A laser nozzle needs a clamp that carries a small gas comb beside it and lets the welder raise the comb by 10 mm. The nozzle is round, 49.92 across, and straight from 8 to 48 mm below its top; four screw heads beside it reach down to 12, and an air fitting sticks out at 58. The lowest working position is centred 30 below the top.

The comb, about half a kilo, hangs on a level 8 mm steel pin that points at the nozzle's axis and ends 26 mm from it. The pin must not turn or pull out. Heat and spatter come from below. 200 a year.

I mill it from 6061-T6 plate: a block 78 × 62 and 16 high, with a 50 mm bore that slides on the nozzle with 0.08 of play. At 16 high it still sits wholly on the straight part when it is lifted by 10, where it just meets the screw heads, and at its lowest it keeps clear of the air fitting.

The walls beside the bore are only 6 mm, but the two ends are 14. One end holds the pin for 13 mm in a reamed 8 mm hole. An M4 set screw from above bears on the pin, so the comb can't swing round. The other end has an M6 thread through to the bore; its set screw locks the collar at the chosen height, and the comb's moment, under 1 N·m, is easy for it. The block is tumbled to break its edges and anodised black.

The model, in build123d:

```python
"""Nozzle collar. The nozzle's axis is z, which runs up from the collar's underside; at the lowest position that lies 38 below the nozzle's top."""

from typing import NamedTuple
from build123d import *

LEAD_IN = 0.6
PITCH = {3: 0.5, 4: 0.7, 5: 0.8, 6: 1, 8: 1.25, 10: 1.5, 12: 1.75, 16: 2, 20: 2.5}
COLLAR_T = 16
NOZZLE_D = 50
X, Y, Z = Vector(1, 0, 0), Vector(0, 1, 0), Vector(0, 0, 1)


def spot(at, way, x=None):
    """A place whose z points along way."""
    return Plane(origin=at, z_dir=way, x_dir=x or (Y if abs(Vector(way).X) > 0.99 else X)).location


def up(z):
    return Pos(0, 0, z)


class Cut(NamedTuple):
    """A machined feature that goes down from its place: drill, ream, tap, bore, seat (a bore that fits), deep seat (one with a cast lead-in), neck (a ring groove) or pocket."""
    kind: str
    place: Location
    size: object  # a diameter; of a pocket, length, width and corner radius
    depth: float
    cored: float = 0  # the diameter that is already open; of a neck, the one that is left
    above: float = 0  # metal that may stand above the place, and is cleared too
    pitch: float = 0


def reamed(places, d, depth):
    return [Cut("ream", p, d, depth) for p in places]


def tapped(places, m, depth, pitch=None):
    return [Cut("tap", p, m, depth, pitch=pitch or PITCH[m]) for p in places]


def seat(place, d, depth, cored=0):
    return [Cut("seat", place, d, depth, cored)]


def machine(cuts):
    tools = []
    for kind, place, size, depth, cored, above, pitch in cuts:
        if kind == "pocket":
            outline = Face.make_rect(*size[:2])
            tools.append(place * up(-depth) * Solid.extrude(outline.fillet_2d(size[2], outline.vertices()), Z * (depth + above)))
            continue
        if kind == "neck":
            tools.append(place * sleeve(cored, size, -depth, above))
            continue
        r = size / 2
        wall = [(r + LEAD_IN, 0), (r, -LEAD_IN)] if kind in ("seat", "ream") else [(r, above)]
        floor = [(r - pitch / 2, -depth), (r - pitch / 2, -depth - 2 * pitch)] if kind == "tap" else []
        corners = [(0, above), *wall, (r, -depth), *floor]
        tools.append(place * spun([*corners, (0, corners[-1][1])]))
    add(tools, mode=Mode.SUBTRACT)


def outline_of(corners, plane=Plane.XY):
    """A face through corners (u, v) or (u, v, radius)."""
    face = Face(Wire.make_polygon([c[:2] for c in corners]))
    for corner in corners:
        if len(corner) > 2:
            face = face.fillet_2d(corner[2], [face.vertices().sort_by_distance(corner[:2])[0]])
    return plane * (face if face.normal_at().Z > 0 else -face)


def spun(corners):
    """The body that the section (r, z) sweeps about z."""
    return Solid.revolve(outline_of(corners, Plane.XZ), 360, Axis.Z)


def sleeve(bore, d, z0, z1):
    return spun([(bore / 2, z0), (d / 2, z0), (d / 2, z1), (bore / 2, z1)])


COLLAR_SIZE = (78, 62, COLLAR_T, 4)
COLLAR_SCREW = spot((COLLAR_SIZE[0] / 2, 0, COLLAR_T / 2), X)
COLLAR_LOCK = Pos(-32, 0, COLLAR_T)
COLLAR_CUTS = seat(up(COLLAR_T), NOZZLE_D, COLLAR_T + 0.5) + tapped([COLLAR_SCREW], 6, 17) + reamed([spot((-COLLAR_SIZE[0] / 2, 0, COLLAR_T / 2), -X)], 8, 16) + tapped([COLLAR_LOCK], 4, 6)
size = COLLAR_SIZE
cuts = COLLAR_CUTS

with BuildPart() as piece:
    with BuildSketch():
        RectangleRounded(*size[:2], size[3])
    extrude(amount=size[2])
    machine(cuts)

result = piece.part
```
